Between the two cheeks of a welding robot's lower arm, 136 mm apart, turns the housing that holds the elbow drive and the forearm's roll drive. From the elbow axis and the middle plane, the elbow reducer seats at y = +45 (body 90, flange 110 × 9, twelve M4 on 102) with its output face at y = +66, and a 115 × 13 bearing with a 115 × 7 seal sits opposite, entering from the other side along with a motor 80 across its corners; the roll reducer seats 110 ahead, its axis 40 above the elbow's (body 64, flange 80, twelve M3 on 74), and its 40 mm square motor, 90 long, starts 58 ahead and 72.5 up and must come out backward for service. Peak torques are 160 N m at the elbow and 44 N m in roll, three M10 air and signal fittings go on top, the inside must stay dry, and 800 are made a year.

Two reducers at right angles and a bearing need true seats in one stiff piece, so this is a single A356 sand casting round one core, milled from five sides. General walls are 4.5 mm. Metal is added where a drive bears: a ring 119 across round the elbow reducer, one of 125 round the bearing, a 10 mm ledge behind the elbow seat and 12 mm behind the roll seat.

The housing is 130 mm wide, which leaves 3 mm to each cheek. The lip behind the bearing is bored 109, so the 80 mm motor passes.

The back is open for the roll motor. Its milled bed leans 25° forward, which gives the motor and a straight driver a way out above the elbow drive. Four lugs, 12 mm wide, take the M4 screws of a cover there. The three M10 ports are tapped into a thickened patch of the roof with milled faces.

CAD program (FreeCAD, mm):

```python
"""Elbow housing."""

import math
import FreeCAD as App
import Part
from FreeCAD import Vector

X, Y, Z = Vector(1, 0, 0), Vector(0, 1, 0), Vector(0, 0, 1)
HERE, CENTRE, FAR = App.Placement(), [(0, 0)], 700


def facing(way, x=0, y=0, z=0, across=None):
    """A frame at x, y, z whose z axis points that way."""
    across = across or (Z if abs(way.x) > 0.99 else X)
    return App.Placement(Vector(x, y, z), App.Rotation(across, way.cross(across), way, "ZXY"))


def pos(x, y, z=0):
    return App.Placement(Vector(x, y, z), App.Rotation())


def on(frame, z, spots=CENTRE, way=1):
    """Spots on the face at height z of a frame, which looks up (1) or down (-1)."""
    return [frame.multVec(Vector(x, y, z)) for x, y, *_ in spots], frame.Rotation.multVec(Z * way)


def polar(r, angle):
    return r * math.cos(math.radians(angle)), r * math.sin(math.radians(angle))


def ring(pcd, count, start=0):
    return [polar(pcd / 2, start + 360 * k / count) for k in range(count)]


def leaning(angle):
    """The way that leans forward from upright by this angle."""
    return Vector(math.sin(math.radians(angle)), 0, math.cos(math.radians(angle)))


AHEAD = facing(X, across=Y)  # x toward the drive side, y up, z forward
ELBOW_RISE = 40
DRAFT, SPANS, STOCK, PRINT = 1.5, 18, 2, 20  # of castings: draft, spans of a half section, machining stock, length of a core print
WALL = 5
THIN_WALL = 4.5
ELBOW_DOME = 96
ELBOW_ROWS = [(-102, -86, 101, 59, 4), (25, -78, 101, 59, 4), (57, -56, 101, 57, 4), (85, -24, 100, 52, 3.6), (110, -8, 90, 48, 2.2), (134, -5, 85, 45, 2)]
PITCH = {3: 0.5, 4: 0.7, 10: 1.5}
B6818_D, B6818_WIDTH = 115, 13
PRESS = 0.02
ARM_SEAL_WIDTH = 7
MARK_W = 3  # two notches line up across each joint at its zero, where the encoder's turn count is set
LEAD = 0.4  # depth of a seat's lead-in
ELBOW_GEAR_D, ELBOW_GEAR_SPOTS, ELBOW_GEAR_M, ELBOW_GEAR_BODY, ELBOW_GEAR_OUT_Z = 110, ring(102, 12), 4, 90, 21
ROLL_GEAR_D, ROLL_GEAR_SPOTS, ROLL_GEAR_BODY = 80, ring(74, 12), 64
UNION_M = 10
KNUCKLE, KNUCKLE_HALF, KNUCKLE_RING = facing(Y, across=leaning(250)), 65, 119
KNUCKLE_SEAT = KNUCKLE_HALF + 1 - ELBOW_GEAR_OUT_Z
LEDGE = 10
BEARING_LIP = 109
BEARING_DEPTH = ARM_SEAL_WIDTH + B6818_WIDTH + 0.5
ELBOW_DRUM, ELBOW_BACK, ELBOW_NOSE, BACK_LEAN, BACK_LUG = 130, -66, 127, 25, (12, 12)  # BACK_LUG: width and depth of the screws' lugs
BACK_TILT = App.Placement(Vector(), App.Rotation(Y, BACK_LEAN))  # the cover's bed leans forward, so that the roll motor and its screws have a straight way out
BACK_AT = BACK_TILT * AHEAD
ELBOW_SCREWS = [(38, 61, 35), (-38, 61, 145), (-26, -52, 215), (26, -52, 325)]
USER_Z, USER_SPOTS = 93, [(-14, -33), (4, -33), (22, -33)]  # signal socket and two air ports
ROLL_SEAT, ROLL_LEDGE = 110, 12
ROLL_AT = facing(X, ROLL_SEAT, 0, ELBOW_RISE)  # x points up, to the motor
# frame, length and depth of each notch, which runs out along its frame's x
MARKS = [(facing(Y, 0, KNUCKLE_HALF, 0, leaning(-30)) * pos(54, 0), 13, 3),
         (ROLL_AT * pos(45.5, 0, ELBOW_NOSE - ROLL_SEAT), 4, 4)]


def spline(points, start, end):
    """A cubic curve that passes points[k] at parameter k, with the given derivatives at its ends."""
    first, last = points[0] + start * (1 / 3), points[-1] - end * (1 / 3)
    count = len(points) - 2
    diagonal = [7.0] + [8.0] * (count - 2) + [7.0]
    right = [p * 12 for p in points[1:-1]]
    right[0] = right[0] - first * 3
    right[-1] = right[-1] - last * 3
    for k in range(1, count):
        f = 2 / diagonal[k - 1]
        diagonal[k] -= 2 * f
        right[k] = right[k] - right[k - 1] * f
    poles = [right[-1] * (1 / diagonal[-1])]
    for k in range(count - 2, -1, -1):
        poles.append((right[k] - poles[-1] * 2) * (1 / diagonal[k]))
    curve = Part.BSplineCurve()
    curve.buildFromPolesMultsKnots([points[0], first, *poles[::-1], last, points[-1]], [4] + [1] * count + [4],
                                   [float(k) for k in range(len(points))], False, 3)
    return curve.toShape()


def section(x, z0, z1, half, n, slope):
    """The outline across X at x: z0 to z1 deep, half to each side of the parting. n: 2 an ellipse, 6 nearly square. Both sides lean in by slope, the draft."""
    z, deep, edges = (z0 + z1) / 2, (z1 - z0) / 2, []
    lean = min(slope * half, 0.6 * deep)
    turns = [k * math.pi / 400 for k in range(401)]
    rise = [math.sin(t) ** (2 / n) if 0 < k < 400 else 0 for k, t in enumerate(turns)]
    for side in (-half, half):
        fine = [Vector(x, side * r, z + (deep - lean * r) * math.copysign(abs(math.cos(t)) ** (2 / n), math.cos(t))) for t, r in zip(turns, rise)]
        run = [0]
        for a, b in zip(fine, fine[1:]):
            run.append(run[-1] + (b - a).Length)
        points = [fine[0]]
        for k in range(1, SPANS):
            s = run[-1] * k / SPANS
            i = sum(r <= s for r in run) - 1
            points.append(fine[i] + (fine[i + 1] - fine[i]) * ((s - run[i]) / (run[i + 1] - run[i])))
        points.append(fine[-1])
        start, end = [Vector(0, way * side, -lean).normalize() * (run[-1] / SPANS) for way in (1, -1)]
        edges.append(spline(points, start, end))
    return Part.Wire(edges)


def rounded(row, depth):
    """Rows that close an end over depth, as a dome."""
    x, z0, z1, half, n = row
    z = (z0 + z1) / 2
    return [(x + depth * (1 - math.sqrt(1 - f * f)), z + (z0 - z) * f, z + (z1 - z) * f, half * f, n)
            for f in (0.12, 0.2, 0.3, 0.4, 0.5, 0.6, 0.7, 0.8, 0.87, 0.93, 0.97, 0.99, 1)]


def even(rows):
    """Rows at even steps, on curves that pass through the given ones and never overshoot them."""
    steps = [math.hypot(b[0] - a[0], max(abs(v - u) for u, v in zip(a[1:4], b[1:4]))) for a, b in zip(rows, rows[1:])]
    rates = [[(v - u) / h for u, v in zip(a, b)] for a, b, h in zip(rows, rows[1:], steps)]
    slopes = [rates[0], *([2 * p * q / (p + q) if p * q > 0 else 0 for p, q in zip(a, b)] for a, b in zip(rates, rates[1:])), rates[-1]]
    out, count = [], min(max(round(sum(steps) / 13), 20), 48)
    for i in range(count):
        s, k = i * sum(steps) / (count - 1), 0
        while k < len(steps) - 1 and s > steps[k]:
            s, k = s - steps[k], k + 1
        t, h = s / steps[k], steps[k]
        out.append([(1 + 2 * t) * (1 - t) ** 2 * a + t * (1 - t) ** 2 * h * p + t * t * (3 - 2 * t) * b + t * t * (t - 1) * h * q
                    for a, b, p, q in zip(rows[k], rows[k + 1], slopes[k], slopes[k + 1])])
    return out


def neighbours(rows):
    return [(rows[max(k - 1, 0)], rows[min(k + 1, len(rows) - 1)]) for k in range(len(rows))]


def body(rows, depth, wall=0):
    """A smooth solid through rows, whose start is closed by a dome over depth. With wall: the room inside, which runs past the open end."""
    if wall:
        rows = [(r[0], *(r[i] + way * wall * math.hypot(1, (b[i] - a[i]) / (b[0] - a[0])) for i, way in ((1, 1), (2, -1), (3, -1))), r[4])
                for r, (a, b) in zip(rows, neighbours(rows))]
    first, *rest = rows
    rows = rounded((first[0] + wall, *first[1:]), depth - wall) + rest
    if wall:
        rows[-1] = (rows[-1][0] + 1, *rows[-1][1:])
    rows = even(rows)
    steep = [min(math.hypot(1, max(abs(b[1] - a[1]), abs(b[2] - a[2])) / (b[0] - a[0])), 4) for a, b in neighbours(rows)]
    return Part.makeLoft([section(*r, math.tan(math.radians(DRAFT)) * s) for r, s in zip(rows, steep)], True, False, False, 8)


def elbow_skin(wall=0):
    return body(ELBOW_ROWS, ELBOW_DOME, wall)


def rod(frame, d, z0, z1, taper=0):
    """A round bar along a frame's z axis; it is d across at z0, and narrows from there by taper."""
    base, way, h = frame.multVec(Z * z0), frame.Rotation.multVec(Z * (1 if z1 > z0 else -1)), abs(z1 - z0)
    if taper:
        return Part.makeCone(d / 2, d / 2 - h * math.tan(math.radians(taper)), h, base, way)
    return Part.makeCylinder(d / 2, h, base, way)


def pad(frame, w, h, r, z0, z1):
    """The same for a rectangle with round corners."""
    x, y, z = w / 2 - r, h / 2 - r, min(z0, z1)
    arcs = [Part.ArcOfCircle(Part.Circle(Vector(cx, cy, z), Z, r), k * math.pi / 2, (k + 1) * math.pi / 2)
            for k, (cx, cy) in enumerate([(x, y), (-x, y), (-x, -y), (x, -y)])]
    edges = []
    for a, b in zip(arcs, arcs[1:] + arcs[:1]):
        edges += [a.toShape(), Part.LineSegment(a.EndPoint, b.StartPoint).toShape()]
    return Part.Face(Part.Wire(edges)).extrude(Z * abs(z1 - z0)).transformed(frame.toMatrix())


def slab(frame, z0, z1):
    return Part.makeBox(2 * FAR, 2 * FAR, abs(z1 - z0), Vector(-FAR, -FAR, min(z0, z1))).transformed(frame.toMatrix())


def lugs(frame, screws, d, z0, z1):
    """Round-ended ribs from each cover screw out through the rim."""
    return [pad(frame * App.Placement(Vector(x, y, 0), App.Rotation(Z, way)) * pos(d, 0), 3 * d, d, d / 2 - 0.2, z0, z1) for x, y, way in screws]


def run_out(m):
    """How much deeper than its thread a tapped hole is drilled."""
    return 3 * PITCH[m]


def drill(seat, d, depth, tapped=False, fit=False):
    """The tools that cut a set of holes."""
    # fit: H7, with a lead-in; but the bearing's seat is 115 N7, since its outer ring is pressed in
    points, out = seat
    tools = []
    for point in points:
        frame = facing(out, point.x, point.y, point.z)
        tools.append(rod(frame, d, 0, -depth))
        if fit:
            tools.append(rod(frame, d + 2 * LEAD, 0, -2 * LEAD, 45))
        if tapped:
            tools.append(rod(frame, d - PITCH[d], -depth, -depth - run_out(d)))
    return tools


def notches():
    return [pad(frame * pos(length / 2, 0), length + MARK_W, MARK_W, MARK_W / 2 - 0.01, 0.5, -depth) for frame, length, depth in MARKS]


def pivot_rings():
    """The metal that carries a pivot's reducer and bearing inside its housing."""
    return [rod(KNUCKLE, KNUCKLE_RING, KNUCKLE_SEAT - LEDGE, FAR), rod(KNUCKLE, B6818_D + 10, BEARING_DEPTH + WALL - KNUCKLE_HALF, -FAR)]


def pivot_cores():
    return [rod(KNUCKLE, ELBOW_GEAR_BODY - 2 * STOCK, 0, KNUCKLE_HALF),
            rod(KNUCKLE, ELBOW_GEAR_D + 1 - 2 * STOCK, KNUCKLE_SEAT + STOCK, KNUCKLE_HALF + PRINT, DRAFT),
            rod(KNUCKLE, BEARING_LIP - 2 * STOCK, 30 - KNUCKLE_HALF, -KNUCKLE_HALF - PRINT, DRAFT)]


def elbow_outside():
    skin = elbow_skin().cut(slab(AHEAD, ELBOW_NOSE, FAR)).cut(slab(BACK_AT, ELBOW_BACK, -FAR))
    return skin.multiFuse([rod(KNUCKLE, ELBOW_DRUM, side * 20, side * KNUCKLE_HALF, DRAFT) for side in (1, -1)])


def elbow_room():
    room = elbow_skin(THIN_WALL).cut(slab(AHEAD, ROLL_SEAT - ROLL_LEDGE, FAR))
    room = room.cut([*pivot_rings(), pad(pos(*USER_SPOTS[1]) * pos(0, -10), 56, 38, 8, USER_Z - 7, FAR),
                     *lugs(BACK_AT, ELBOW_SCREWS, BACK_LUG[0], ELBOW_BACK - STOCK, ELBOW_BACK + BACK_LUG[1])])
    return room.multiFuse([*pivot_cores(), rod(ROLL_AT, ROLL_GEAR_BODY - 2 * STOCK, -2 * ROLL_LEDGE, WALL),
                           rod(ROLL_AT, ROLL_GEAR_D + 1 - 2 * STOCK, STOCK, 3 * PRINT)])


# The reducer's seat on the drive side, and that of the ball bearing and its seal opposite, then the roll joint, cover and user ports
ELBOW_CUTS = {"flange room": drill(on(KNUCKLE, KNUCKLE_HALF), ELBOW_GEAR_D + 1, KNUCKLE_HALF - KNUCKLE_SEAT),
              "reducer seat": drill(on(KNUCKLE, KNUCKLE_SEAT), ELBOW_GEAR_BODY, LEDGE + 1, fit=True),
              "reducer screws": drill(on(KNUCKLE, KNUCKLE_SEAT, ELBOW_GEAR_SPOTS), ELBOW_GEAR_M, LEDGE + 2, True),
              "bearing seat": drill(on(KNUCKLE, -KNUCKLE_HALF, way=-1), B6818_D - PRESS, BEARING_DEPTH, fit=True),
              "bearing lip": drill(on(KNUCKLE, BEARING_DEPTH - KNUCKLE_HALF, way=-1), BEARING_LIP, WALL + 1),
              "roll flange room": drill(on(ROLL_AT, ELBOW_NOSE - ROLL_SEAT), ROLL_GEAR_D + 1, ELBOW_NOSE - ROLL_SEAT),
              "roll seat": drill(on(ROLL_AT, 0), ROLL_GEAR_BODY, ROLL_LEDGE + 1, fit=True),
              "roll screws": drill(on(ROLL_AT, 0, ROLL_GEAR_SPOTS), 3, 6.5, True),
              "cover screws": drill(on(BACK_AT, ELBOW_BACK, ELBOW_SCREWS, -1), 4, 6.5, True),
              "user faces": drill(on(HERE, USER_Z + 9, USER_SPOTS), 16, 9),
              "user ports": drill(on(HERE, USER_Z, USER_SPOTS), UNION_M, 11, True)}

part = elbow_outside().cut(elbow_room())
part = part.cut([tool for tools in ELBOW_CUTS.values() for tool in tools])
part = part.cut(notches())

result = part.removeSplitter()
Part.show(result)
```
